The 5 kW inverter of an induction cooker loses about 200 W in four transistors and a rectifier. This part takes that heat to the air of a fan directly below, and carries the circuit board.

- Datum: the fan's axis and its upper face. Positions are (x, y), in mm.
- The fan is 160 mm square. Its M4 screws come up at (±69.25, ±69.25).
- M3 threads are needed on top: transistors at (±18, −11) and (±45, −11), rectifier at (−9, 46), temperature sensor at (27, 48), board at x = ±54, y = −112, 12 and 112.
- The board, 180 × 260 mm, lies 8 mm above the top face.
- Room: 170 × 270 mm, 35 mm high.
- Aim: no more than 50 K above the air.
- 1,200 a year.

One constant section, cut to length, can do every job here, and 1,200 pieces of 240 mm use 288 m of bar a year. That justifies an extrusion die; milling the fins would cost far more. Aluminium 6063-T6 extrudes well and conducts well.

Twelve fins hang from a 6 mm base at 9 mm pitch, tapering from 3 to 2 mm. Their faces offer 24 × 22 × 240 mm = 0.127 m². At an assumed 40 W/m²K, 200 W gives a rise of about 39 K, still to be tested.

Each side has a leg with a 6 mm foot that reaches out to 78 mm. The feet take the fan's screws, and they close off the fan's outer edges, so the air has to go between the fins and out at the ends.

All top threads fall between fins. They can be drilled right through the base, with no blind holes.

The model, in CadQuery:

```python
"""Heat sink."""

import cadquery as cq

FAN = 160
FAN_PITCH = 138.5
SINK_W, SINK_L, SINK_H, SINK_BASE, SINK_FINS, SINK_FIN_PITCH = 124, 240, 30, 6, 12, 9
INVERTER_POSTS = [(x, y) for x in (-54, 54) for y in (-112, 12, 112)]
IGBTS, BRIDGE, SINK_SENSOR = [(x, -11) for x in (-45, -18, 18, 45)], (-9, 46), (27, 48)  # between the fins


def symmetric(half):
    """The whole outline from its right half, given from the bottom up."""
    return [*half, *[(-x, y) for x, y in reversed(half)]]


def sink_outline():
    """The extrusion's section: fins hang from the base, and a foot at each side takes the fan's screws."""
    under, fins = SINK_H - SINK_BASE, []
    for k in range(SINK_FINS // 2):
        x = (k + 0.5) * SINK_FIN_PITCH
        fins += [(x - 1.5, under), (x - 1, 2), (x + 1, 2), (x + 1.5, under)]
    leg, toe = SINK_W / 2 - 4, FAN / 2 - 2
    return symmetric([*fins, (leg, under), (leg, 0), (toe, 0), (toe, SINK_BASE), (SINK_W / 2, SINK_BASE), (SINK_W / 2, SINK_H)])


SINK_TAPS = [*INVERTER_POSTS, *IGBTS, BRIDGE, SINK_SENSOR]

sink = (
    cq.Workplane("XZ")
    .polyline(sink_outline())
    .close()
    .extrude(SINK_L / 2, both=True)
    .copyWorkplane(cq.Workplane("XY"))
    .rarray(FAN_PITCH, FAN_PITCH, 2, 2)
    .circle(4 / 2)
    .cutBlind(SINK_BASE)
    .copyWorkplane(cq.Workplane("XY", origin=(0, 0, SINK_H)))
    .pushPoints(SINK_TAPS)
    .circle(3 / 2)
    .cutBlind(-SINK_BASE)
)

result = sink
```
